Design the surround of a pop-up desk socket, 30,000 a year, which covers a 258 x 112 mm rebated opening in a desk (surface z −2.5 mm) and is screwed to the earthed box below at x ±102, y 0, z −10.5, by two screws with toothed washers that also earth it. From the opening's centre, level with the lid's top, the 211 x 64 mm lid fills y −27.5 to 36.5 and swings 45° up about an axis at y 46.5, z −21, on 6 mm pivots outside cheeks at x ±94.5; the left pivot shaft runs on to x 59, the right one has a flat 2 mm below its axis and must not turn, and two springs pull upright 1.7 mm legs forward with 34 N each at x −82.8 and 1.2, y 42. An oval button, 28.5 x 9.5 mm with a 33 mm shoulder, at y −39 drives a 14 mm wide slider along y, above a plate at z −12.6 screwed on at x ±24, y −41.5.

The frame needs a good visible face, three aligned bearings and a latch housing. Zinc die casting gives all of them in one piece, painted silver, with the bores reamed and the bosses tapped afterwards.

The 264 x 118 mm flange bears 3 mm beyond the rebate on every side. Its 212 x 65 mm opening leaves 0.5 mm round the lid. The rear edge is eased by 1 mm over 3 mm, because the lid's edge moves up and back over it.

Three lugs, 6 mm thick at the root, hang down to the axis with 6.1 mm bores: one outside each cheek and one at x 53 for the shaft's inner end. A 2.5 mm cross hole in the right lug takes a pin that lies on the pivot's flat and stops it turning. Notched hooks under the flange hold the spring legs. The box screws pass through sunken ledges 2.5 mm thick, under the lid's ends. Their seats are masked from the paint, because the frame is earthed through them.

The model, in FreeCAD:

```python
"""Frame."""

import FreeCAD as App
import Part
from FreeCAD import Vector
from math import radians, sqrt, tan

DRAFT = 1.5
M3 = 3
M3_CLEAR = 3.4
M3_CORE = 2.5
FLANGE_L, FLANGE_W, FLANGE_T, FLANGE_R, FLANGE_BEVEL = 264, 118, 2.5, 8, 1.5
OPEN_L, OPEN_FRONT, OPEN_REAR, OPEN_DRAFT = 212, -28, 37, 2
OPEN_W, OPEN_Y = OPEN_REAR - OPEN_FRONT, (OPEN_REAR + OPEN_FRONT) / 2
LEDGE_X, LEDGE_TOP, LEDGE_UNDER, LEDGE_SCREW_X = 98, -8, -10.5, 102
WALL, ROOT_R = 2, 0.4  # ribs and walls of the castings
EASE_W, EASE_H, EASE_R, PAD = 3, 1, 1, 5  # the eased rear edge and the lid's stop pads
RIB_Y, RIB_L, RIB_H = 51.6, 194, 5.5  # ribs that enter the box
SWING = 38
PIVOT_Y, PIVOT_Z = 46.5, -21  # behind the opening, so that the lid's rear edge lifts
BEARING_D = 6.1
LUG_X, LUG_T, LUG_FRONT, LUG_REAR, LUG_UNDER = 97.75, 6, 38.2, 51.7, -28  # outside the cheeks
INNER_LUG_X = 53
DAMPER_FLAT = 2
PIN_D = 2.5
PIN_Z = PIVOT_Z - DAMPER_FLAT - PIN_D / 2
COIL_R = 4.35
COIL_PITCH = 1.8
COIL_TURNS = 22
COIL_ANGLE = COIL_TURNS * 360 + 270 - SWING
COIL_L = COIL_PITCH * COIL_ANGLE / 360
LIFT_XS = [-42, 42]  # where the springs bear on the lid
LID_EDGE = 4.5
OVERTRAVEL = 0.6  # below flush, so that the catch can snap in
BUTTON_L = 28.5
BUTTON_W = 9.5
BUTTON_Y = -39
STROKE, WEDGE_ANGLE, PLAY = 2.8, 35, 0.2
SLOPE = tan(radians(WEDGE_ANGLE))
THROW = STROKE * SLOPE
SHOULDER_L = 33
CATCH_W, CATCH_FRONT, CATCH_TOP, CATCH_UNDER = 14, -47.5, -7.4, -12.6
NOSE_TOP = -1.7
RETURN_D = 4
RETURN_FROM = WALL / 2 - RIB_Y
RETAINER_Y = -41.5
RETAINER_SCREW_X, BOSS_TAP, BOSS_DRILL = 24, 7.8, 8.7
CARRIER_L = 189
CARRIER_T = 1.5
CHEEK_X = CARRIER_L / 2 - CARRIER_T
UNDERSIDE = -FLANGE_T
HOUSING_H = -FLANGE_T - CATCH_UNDER
CHANNEL_FRONT = CATCH_FRONT - THROW - PLAY
X_AXIS, Z_AXIS = Vector(1, 0, 0), Vector(0, 0, 1)


def pair(x, y=0):
    return [(-x, y), (x, y)]


def polygon(points):
    return Part.makePolygon(points + points[:1])


def block(x, y, z, length, width, height, inset_x, inset_y):
    """Block from z up or down by height, its far end inset on each side."""
    a, b = length / 2, width / 2
    solid = Part.makeWedge(
        -a, 0, -b, inset_y - b, inset_x - a,
        a, abs(height), b, b - inset_y, a - inset_x,
    )
    solid.rotate(Vector(0, 0, 0), X_AXIS, 90 if height > 0 else -90)
    solid.translate(Vector(x, y, z))
    return solid


def drafted_rect(x, y, z, length, width, height, draft):
    inset = abs(height) * tan(radians(draft))
    return block(x, y, z, length, width, height, inset, inset)


def rounded_rect(x, y, z, length, width, radius, height, draft):
    """Drafted block with conical corners."""
    inset = abs(height) * tan(radians(draft))
    a, b = length / 2 - radius, width / 2 - radius
    low_r, high_r = (radius, radius - inset) if height > 0 else (radius - inset, radius)
    parts = [
        block(x, y, z, length, 2 * b, height, inset, 0),
        block(x, y, z, 2 * a, width, height, 0, inset),
    ]
    for i, (dx, dy) in enumerate([(a, b), (-a, b), (-a, -b), (a, -b)]):
        centre = Vector(x + dx, y + dy, min(z, z + height))
        corner = Part.makeCone(low_r, high_r, abs(height), centre, Z_AXIS, 90)
        corner.rotate(centre, Z_AXIS, 90 * i)
        parts.append(corner)
    return parts[0].multiFuse(parts[1:]).removeSplitter()


def opening():
    return rounded_rect(0, OPEN_Y, 0, OPEN_L, OPEN_W, 0.8, LEDGE_TOP, OPEN_DRAFT)


def nose_groove():
    return drafted_rect(
        0, OPEN_FRONT - 3, UNDERSIDE, CATCH_W + 2 * PLAY, 8, FLANGE_T + NOSE_TOP + PLAY, 3
    )


def spring_hook():
    inset = RIB_H * tan(radians(DRAFT))
    sections = []
    for z, d in [(UNDERSIDE, 0), (UNDERSIDE - RIB_H, inset)]:
        # the slanted sides rise 4 in 3
        sections.append(polygon([
            Vector(-1 + d / 2, -4 + d, z),
            Vector(1 - d / 2, -4 + d, z),
            Vector(2.8 - d, -1.6 + d / 3, z),
            Vector(2.8 - d, 0.5 - d, z),
            Vector(-2.8 + d, 0.5 - d, z),
            Vector(-2.8 + d, -1.6 + d / 3, z),
        ]))
    hook = Part.makeLoft(sections, True, True)
    # the notch widens downwards with the draft
    tip = -1.2
    notch = Part.Face(polygon([
        Vector(0, tip, UNDERSIDE),
        Vector(3, tip + 3, UNDERSIDE),
        Vector(-3, tip + 3, UNDERSIDE),
    ])).extrude(Vector(0, -sqrt(2) * inset, -RIB_H))
    return hook.cut(notch)


def latch_housing():
    front_l = RIB_Y + WALL / 2 + BUTTON_Y
    housing = drafted_rect(
        0, BUTTON_Y, UNDERSIDE,
        SHOULDER_L + 2 * (PLAY + WALL), BUTTON_W + 2 * (PLAY + WALL), -HOUSING_H, DRAFT,
    )
    front = drafted_rect(
        0, BUTTON_Y - front_l / 2, UNDERSIDE,
        CATCH_W + 2 * (PLAY + WALL), front_l, -HOUSING_H, DRAFT,
    )
    housing = housing.fuse(front)
    # rooms for the button, the catch and the return spring, wider at the mouth
    spread = 2 * HOUSING_H * tan(radians(DRAFT))
    for y, length, width in [
        (BUTTON_Y, SHOULDER_L + 2 * PLAY, BUTTON_W + 2 * PLAY),
        (CHANNEL_FRONT + 10, CATCH_W + 2 * PLAY, 20),
        (RETURN_FROM + 0.2 + 2.5, RETURN_D + PLAY, 5),
    ]:
        room = drafted_rect(0, y, CATCH_UNDER, length + spread, width + spread, HOUSING_H, DRAFT)
        housing = housing.cut(room)
    return housing


def frame_casting():
    frame = Part.makeBox(
        FLANGE_L, FLANGE_W, FLANGE_T, Vector(-FLANGE_L / 2, -FLANGE_W / 2, UNDERSIDE)
    )
    frame = frame.makeFillet(FLANGE_R, [e for e in frame.Edges if e.BoundBox.ZLength > FLANGE_T / 2])
    frame = frame.makeChamfer(FLANGE_BEVEL, [e for e in frame.Edges if e.BoundBox.ZMin > -0.1])

    # troughs that carry the ledges
    width = OPEN_L / 2 + WALL - LEDGE_X + 0.4
    for x, y in pair(LEDGE_X - 0.2 + width / 2, OPEN_Y):
        frame = frame.fuse(
            rounded_rect(x, y, UNDERSIDE, width, OPEN_W + 2 * WALL, 1, LEDGE_UNDER + FLANGE_T, DRAFT)
        )
    for y in (-RIB_Y, RIB_Y):
        frame = frame.fuse(rounded_rect(0, y, UNDERSIDE, RIB_L, WALL, 0.6, -RIB_H, DRAFT))
    roots = []
    for edge in frame.Edges:
        centre = edge.CenterOfMass
        if abs(centre.x) < 110 and abs(centre.y) < 53 and abs(centre.z - UNDERSIDE) < 0.05:
            roots.append(edge)
    frame = frame.makeFillet(ROOT_R, roots)

    # hooks: a spring's fixed leg is wound past the point, and drops into the notch
    for x in LIFT_XS:
        frame = frame.fuse(spring_hook().translated(Vector(x - COIL_L, PIVOT_Y - COIL_R, 0)))

    frame = frame.fuse(latch_housing())

    # a roof holds the catch's tail down
    roof_rear = BUTTON_Y - BUTTON_W / 2 - 2 * PLAY
    roof_l = BUTTON_Y - BUTTON_W / 2 - CHANNEL_FRONT
    for x, y in pair(CATCH_W / 2 - 0.5, roof_rear - roof_l / 2):
        frame = frame.fuse(
            drafted_rect(x, y, UNDERSIDE, 4, roof_l, CATCH_TOP + PLAY + FLANGE_T, DRAFT)
        )

    # bosses for the retainer, ribbed to the housing
    boss_r = M3 + 0.3
    for x, y in pair(RETAINER_SCREW_X, RETAINER_Y):
        frame = frame.fuse(
            Part.makeCone(
                boss_r - HOUSING_H * tan(radians(DRAFT)), boss_r, HOUSING_H, Vector(x, y, CATCH_UNDER)
            )
        )
    boss_rib_l = RETAINER_SCREW_X - SHOULDER_L / 2 - WALL / 2
    for x, y in pair(RETAINER_SCREW_X - boss_rib_l / 2, RETAINER_Y):
        frame = frame.fuse(drafted_rect(x, y, UNDERSIDE, boss_rib_l, WALL, -HOUSING_H, DRAFT))

    # hinge lugs
    for x in (-LUG_X, INNER_LUG_X, LUG_X):
        frame = frame.fuse(
            rounded_rect(
                x, (LUG_FRONT + LUG_REAR) / 2, UNDERSIDE,
                LUG_T, LUG_REAR - LUG_FRONT, 0.8, LUG_UNDER + FLANGE_T, 0.6,
            )
        )
    frame = frame.cut(opening())

    # the rear edge is eased for the lid's tip
    ease = Part.Face(polygon([
        Vector(-OPEN_L / 2, OPEN_REAR - EASE_W, -2 * EASE_H),
        Vector(-OPEN_L / 2, OPEN_REAR + EASE_W, 0),
        Vector(-OPEN_L / 2, OPEN_REAR - EASE_W, 0),
    ])).extrude(Vector(OPEN_L, 0, 0))
    # and rounded underneath, where the leads pass
    centre = Vector(-CHEEK_X, OPEN_REAR - 0.1 + EASE_R, EASE_R - FLANGE_T)
    start = centre + Vector(0, -EASE_R, 0)
    middle = centre + Vector(0, -EASE_R / sqrt(2), -EASE_R / sqrt(2))
    end = centre + Vector(0, 0, -EASE_R)
    arc = Part.Arc(start, middle, end).toShape()
    lines = Part.makePolygon([
        end,
        centre + Vector(0, 0, -2 * EASE_R),
        centre + Vector(0, -2 * EASE_R, -2 * EASE_R),
        centre + Vector(0, -2 * EASE_R, 0),
        start,
    ])
    rounding = Part.Face(Part.Wire([arc] + lines.Edges)).extrude(Vector(2 * CHEEK_X, 0, 0))
    frame = frame.cut(ease).cut(rounding)

    # pads that stop the lid
    for x, y in pair(OPEN_L / 2 - PAD / 2, OPEN_FRONT + PAD / 2):
        frame = frame.fuse(
            rounded_rect(
                x, y, LEDGE_TOP, PAD + WALL, PAD + WALL, 1, -LEDGE_TOP - LID_EDGE - OVERTRAVEL, 3
            )
        )
    frame = frame.cut(nose_groove())

    ellipse = Part.Ellipse(
        Vector(0, BUTTON_Y, UNDERSIDE), BUTTON_L / 2 + PLAY - 0.02, BUTTON_W / 2 + PLAY - 0.02
    )
    button_hole = Part.Face(Part.Wire([ellipse.toShape()])).extrude(Vector(0, 0, FLANGE_T))
    frame = frame.cut(button_hole)
    for x, y in pair(LEDGE_SCREW_X):
        frame = frame.cut(Part.makeCylinder(M3_CLEAR / 2, -LUG_UNDER, Vector(x, y, LUG_UNDER)))
    return frame


bearings = Part.makeCylinder(
    BEARING_D / 2, FLANGE_L, Vector(-FLANGE_L / 2, PIVOT_Y, PIVOT_Z), X_AXIS
)
pin_hole = Part.makeCylinder(
    PIN_D / 2, LUG_REAR - LUG_FRONT, Vector(LUG_X, LUG_REAR, PIN_Z), Vector(0, -1, 0)
)

result = frame_casting().cut(bearings).cut(pin_hole)
for x, y in pair(RETAINER_SCREW_X, RETAINER_Y):
    tap = Part.makeCylinder(M3 / 2, BOSS_TAP, Vector(x, y, CATCH_UNDER))
    drill = Part.makeCylinder(M3_CORE / 2, BOSS_DRILL, Vector(x, y, CATCH_UNDER))
    result = result.cut(tap).cut(drill)
result = result.removeSplitter()
Part.show(result)
```
